Bottom plate of a sliding 27 kg electric grill, 120 a year. Datum: spit axis; x right, y back; heights from the plate's underside.

- Two radiant panels, 175 wide and 48 deep, meet at y 182; each turns 20° toward the spit. Behind each, mid-width, a hot reflector pan has an M4 stud at height 16 that moves 2 mm up or down.
- 2 mm side walls stand on it, outer faces x ±195. A control housing reaches x 294, from y 212.
- The back panel lies at y 324: M4 screws at x −160, 0, 160, 230, height 13.
- Two slide shoes carry it from below: M6 screws at x ±185, y 204 and 244.
- An M25 cord gland at (272, 296); an M4 earth screw at (262, 240).

Cooling air enters from below. Fat drips, and it is washed.

The weight goes straight into the shoes below, so 2 mm stainless 304 is enough. One laser-cut blank does several jobs, which saves welded brackets.

Its front follows the V of the panels. Behind each pan a 40 mm wide tab is bent up, with an upright slot of 8.5 × 4.5 mm, so the stud can slide as the pan grows. At the rear a 22 mm flange takes the back panel's screws in clinch nuts. It is split near x 195 to let the side wall pass.

Air comes in through 22 slots of 50 × 5 mm, about 5,400 mm² together: 19 behind the panels and three under the controls. The gland gets a 25.3 mm hole, the earth screw a tapped one. The edges of the plate and its air slots are broken by 0.3 mm. Those of tabs, flange and round holes are drawn sharp; they must be broken too, all but the four 5.4 mm holes for the clinch nuts, which grip by the metal at the hole's edge. So the blank is deburred by hand before it is bent, not run through a brushing machine.

CAD program (CadQuery, mm):

```python
"""Grill floor. A plate with tabs for the reflector pans and a flange for the back. Its underside lies at z 368."""

import cadquery as cq

SIDES = (-1, 1)
CLEAR = {3: 3.4, 4: 4.5, 5: 5.5, 6: 6.6, 8: 9, 10: 11}
BREAK = 0.3
CLINCH_HOLE = 5.4

COVER_T = 1.2
VEE_Y = 182
VEE_ANGLE = 20
PANEL_HALF = 87.5
PANEL_D = 48
PANELS = [
    cq.Location((0, VEE_Y, 0))
    * cq.Location((0, 0, 0), (0, 0, 1), -s * VEE_ANGLE)
    * cq.Location((s * (PANEL_HALF + 0.5), 0, 0))
    for s in SIDES
]
GRILL_HALF = 195
GRILL_Z = 368
GRILL_BACK = 324
GRILL_T = 2
KNOB_BOX_X = 294
KNOB_BOX_Y = 212
GRILL_INLET = (272, 296)
PAN_TAB_W, PAN_TAB_L, PAN_SLOT = 40, 26, 8.5  # the studs slide in slots as the hot pan grows
PAN_STUD_Z = GRILL_Z + 16
BACK_SCREWS = [(x, GRILL_Z + 13) for x in (-160, 0, 160, 230)]
SLIDE_X = 185
SHOE_FRONT = 190
SHOE_L = 68
SHOE_SCREWS = [(s * SLIDE_X, SHOE_FRONT + y) for s in SIDES for y in (14, SHOE_L - 14)]
GRILL_EARTH = (262, 240)


def flange(plane, width, length, t):
    """A flange bent toward the plane's y, whose outside corner runs through the plane's origin, centred on it."""
    setback = 2 * t
    return (
        cq.Workplane(plane)
        .moveTo(-setback - 1, 0)
        .lineTo(-setback, 0)
        .tangentArcPoint((0, setback), relative=False)
        .lineTo(0, length)
        .lineTo(-t, length)
        .lineTo(-t, setback)
        .tangentArcPoint((-setback, t), relative=False)
        .lineTo(-setback - 1, t)
        .close()
        .extrude(width / 2, both=True)
    )


def on_panel(*points):
    """Points of the right panel, in plan."""
    return [(PANELS[1] * cq.Location((x, y, 0))).toTuple()[0][:2] for x, y in points]


def mirrored(points):
    """The left half of a symmetric outline, followed by the right one."""
    return [(-x, y) for x, y in points[::-1]] + points


t, z = GRILL_T, GRILL_Z
rear, side, depth = GRILL_BACK - 2 * t, KNOB_BOX_X - COVER_T, PANEL_D + 2 * t
vee = on_panel((-PANEL_HALF - 2, 12), (-PANEL_HALF - 2, depth), (PANEL_HALF + 1, depth), (PANEL_HALF + 1, 36))
edge = [
    *mirrored(vee + [(GRILL_HALF, vee[-1][1])]),
    (GRILL_HALF, KNOB_BOX_Y + COVER_T),
    (side, KNOB_BOX_Y + COVER_T),
    (side, rear),
    (-GRILL_HALF, rear),
]
air_inlet = [(16 * k, 275) for k in range(-9, 10)] + [(215 + 12 * k, 250) for k in range(3)]

floor = (
    cq.Workplane("XY", origin=(0, 0, z))
    .polyline(edge)
    .close()
    .extrude(t)
    .edges(cq.selectors.NearestToPointSelector((side, KNOB_BOX_Y + COVER_T, z + t / 2)))
    .fillet(2)
    .pushPoints(air_inlet)
    .slot2D(50, 5, 90)
    .cutThruAll()
    .faces("|Z")
    .edges()
    .chamfer(BREAK)
)

# tabs for the reflector pans
tab_plane = cq.Plane(origin=(0, PANEL_D, z), xDir=(0, -1, 0), normal=(-1, 0, 0))
stud_slot = (
    cq.Workplane("XZ", origin=(0, PANEL_D + t / 2, PAN_STUD_Z))
    .slot2D(PAN_SLOT, CLEAR[4], 90)
    .extrude(t, both=True)
)
tab = flange(tab_plane, PAN_TAB_W, PAN_TAB_L, t).cut(stud_slot)
for panel in PANELS:
    floor = floor.union(cq.Workplane(obj=tab.val().moved(panel)))

# flange for the back
for x0, x1 in ((4 - GRILL_HALF, GRILL_HALF - 5), (GRILL_HALF + 3, side - 3)):
    back_plane = cq.Plane(origin=((x0 + x1) / 2, GRILL_BACK, z), xDir=(0, 1, 0), normal=(1, 0, 0))
    floor = floor.union(flange(back_plane, x1 - x0, 22, t))
floor = floor.cut(
    cq.Workplane("XZ", origin=(0, GRILL_BACK + 1, 0))
    .pushPoints(BACK_SCREWS)
    .circle(CLINCH_HOLE / 2)
    .extrude(4)
)

# holes for the shoes, the inlet and the earth screw
holes = cq.Workplane("XY", origin=(0, 0, z - 1))
floor = (
    floor.cut(holes.pushPoints(SHOE_SCREWS).circle(CLEAR[6] / 2).extrude(t + 2))
    .cut(holes.pushPoints([GRILL_INLET]).circle(25.3 / 2).extrude(t + 2))
    .cut(holes.pushPoints([GRILL_EARTH]).circle(4 / 2).extrude(t + 2))
)

result = floor
```
